Lens accessories on a stabilized camera head ride on a 15 mm square rail, which must be fixed inside the top of the rotating ring that carries the camera; one is needed per head, 12 a year. From the ring's axis and the middle plane of its housing, the ring's bore is 147 mm, and it offers countersunk holes for four M4 screws, 14 degrees to either side of the top, 9 mm behind and 2 mm ahead of the plane. The rail's upper face lies 56 mm above the axis, with M4 screws from below at 6 and 16 mm ahead; the camera may come forward to 19 mm behind the plane, the ring ends 23 mm ahead, and a leaning hand and the accessories may together press with 55 N on the rods' tips, 176 mm ahead.

A round bore above and a flat rail below call for a half-moon block, milled from 6061. Its back has the ring's own radius, so it bears over its whole face, and the flat is cut at 56 mm, leaving 17.5 mm of height in the middle.

It runs from 16 mm behind the plane to the ring's front edge, 39 mm in all. That stays clear of the camera and supports the rail as far forward as the ring allows. The width of 48 mm leaves 6 mm beyond the centres of the ring screws.

The 55 N at the rods' tips try to lever the block off about its rear edge: 55 x 192 = 10.6 Nm, or about 255 N on each screw of the front row. M4 threads 8.2 mm deep in aluminium bear that easily. The rail's two threads are 11 mm deep and stop short of the round back.

The model, in OpenSCAD:

```openscad
// Saddle. Built about the ring's axis: Z points ahead from the middle plane of the housing, and Y is up.

$fn = 96;

PITCH = 0.7;  // M4
GEAR_Z = -22;
GEAR_W = 6;
ROLL_BORE = 147;
ROLL_FRONT = 23;
SADDLE_WAYS = [-14, 14];
SADDLE_ROWS = [-9, 2];
SADDLE_W = 48;
SADDLE_Y = 56;
RAIL_SCREWS = [6, 16];
eps = 0.01;

// A place on a round wall, its Z pointing outward.
module radial(way, r, z) {
    rotate([0, 0, way]) translate([r, 0, z]) rotate([0, 90, 0]) children();
}

// A hole from a face downward.
module drill(d, depth) {
    translate([0, 0, -depth]) cylinder(d = d, h = depth + eps);
}

// Blind thread, drilled three pitches deeper.
module tap(d, depth) {
    drill(d, depth);
    drill(d - PITCH, depth + 3 * PITCH);
}

module saddle_places(way, r) {
    for (turn = SADDLE_WAYS, z = SADDLE_ROWS)
        radial(way + turn, r, z) children();
}

difference() {
    translate([0, 0, GEAR_Z + GEAR_W])
        linear_extrude(height = ROLL_FRONT - GEAR_Z - GEAR_W)
            intersection() {
                circle(d = ROLL_BORE, $fn = 360);
                translate([-SADDLE_W / 2, SADDLE_Y]) square([SADDLE_W, ROLL_BORE]);
            }
    for (z = RAIL_SCREWS)
        translate([0, SADDLE_Y, z]) rotate([90, 0, 0]) tap(4, 11);
    saddle_places(90, ROLL_BORE / 2) tap(4, 8.2);
}
```
